Each lift motor stands on a carbon boom of 20 mm diameter, between two metal plates whose inner faces lie 12.5 above and below the boom's axis. Design the block that fills the space; two identical halves per motor, 480 a year.

The origin is where the motor's axis meets the boom's, x along the boom. The plates are 88 long and 52 wide, tapering to 34 at the ends. M3 bolts pass at x ±36, y ±13.5, and a fifth at x 36, y 0 through a hole in the boom, which sets the motor's lean.

Four motor screws on a 25 mm circle leave heads 5.7 wide and 1.65 high under the upper plate. Three leads, 2.4 thick, rise side by side at y 18.7 or -18.7, through notches in the plates' long edges, 16 wide and reaching in to y ±14. Two cable ties, 3.6 wide and 1 thick, hold a speed controller under the lower plate; they cross its inner face at x ±12, out to y ±11.5, through slots that reach x ±15.5 and y ±13. The motor gives 42 N of thrust and 0.86 N m; its plate may reach 75 °C.

At 75 °C PLA is soft and PETG close to it, so the halves are ASA.

Each half is 12 mm thick and stops 0.5 mm short of the boom's axis. The 1 mm gap between them lets the bolts grip the tube before the halves touch. Printed on its back, a half has its layers pressed together by those bolts.

The screw heads and the controller's ties need room, so a window of 32 x 26 mm goes right through the middle. The boom is gripped on 28 mm at each end, about 60 mm apart. There the motor's 0.86 N m becomes only 14 N a side.

Slots of 12 x 4.5 mm at y ±18 pass the leads and keep them off the plates' edges. Only one is used at each motor, but with both a single shape serves above and below, left and right.

CAD program (OpenSCAD, mm):

```openscad
// Motor clamp. Half of a motor mount; its window clears the motor's screws and the speed controller's ties.

$fn = 96;

M3_CLEAR = 3.4;
BOOM_D = 20;
CLAMP_H = 12.5;  // back face of each half, from the boom's axis
CLAMP_GAP = 0.5;  // split face of each half, from the boom's axis
MOUNT_L = 88;
MOUNT_W = 52;
MOUNT_END_W = 34;
MOUNT_FLAT = 36;
MOUNT_BOLTS = [72, 27];
MOUNT_WINDOW = [32, 26];
PHASE_Y = 18;  // way for the motor's three leads; the printed clamps keep them off the plates' edges
PHASE_SLOT = [12, 4.5];

MOUNT_HOLES = [
    for (p = [[-1, -1], [-1, 1], [1, -1], [1, 1], [1, 0]])
        [p[0] * MOUNT_BOLTS[0] / 2, p[1] * MOUNT_BOLTS[1] / 2]
];

module rounded_rectangle(size, r) {
    offset(r = r)
        square([size[0] - 2 * r, size[1] - 2 * r], center = true);
}

module slot(size) {
    hull()
        for (i = [-1, 1])
            translate([i * (size[0] - size[1]) / 2, 0])
                circle(d = size[1]);
}

// Four bolts draw the clamp shut; a fifth, at +x, crosses the boom and sets the motor's cant.
module mount_outline() {
    difference() {
        offset(r = 4)
            offset(delta = -4)
                polygon([
                    [MOUNT_L / 2, MOUNT_END_W / 2],
                    [MOUNT_FLAT / 2, MOUNT_W / 2],
                    [-MOUNT_FLAT / 2, MOUNT_W / 2],
                    [-MOUNT_L / 2, MOUNT_END_W / 2],
                    [-MOUNT_L / 2, -MOUNT_END_W / 2],
                    [-MOUNT_FLAT / 2, -MOUNT_W / 2],
                    [MOUNT_FLAT / 2, -MOUNT_W / 2],
                    [MOUNT_L / 2, -MOUNT_END_W / 2]
                ]);
        for (p = MOUNT_HOLES)
            translate(p)
                circle(d = M3_CLEAR);
        for (k = [-1, 1])
            translate([0, k * PHASE_Y])
                slot(PHASE_SLOT);
    }
}

module clamp() {
    difference() {
        translate([0, 0, -CLAMP_H])
            linear_extrude(height = CLAMP_H - CLAMP_GAP)
                difference() {
                    mount_outline();
                    rounded_rectangle(MOUNT_WINDOW, 3);
                }
        rotate([0, 90, 0])
            cylinder(d = BOOM_D, h = 2 * MOUNT_L, center = true);
    }
}

clamp();
```
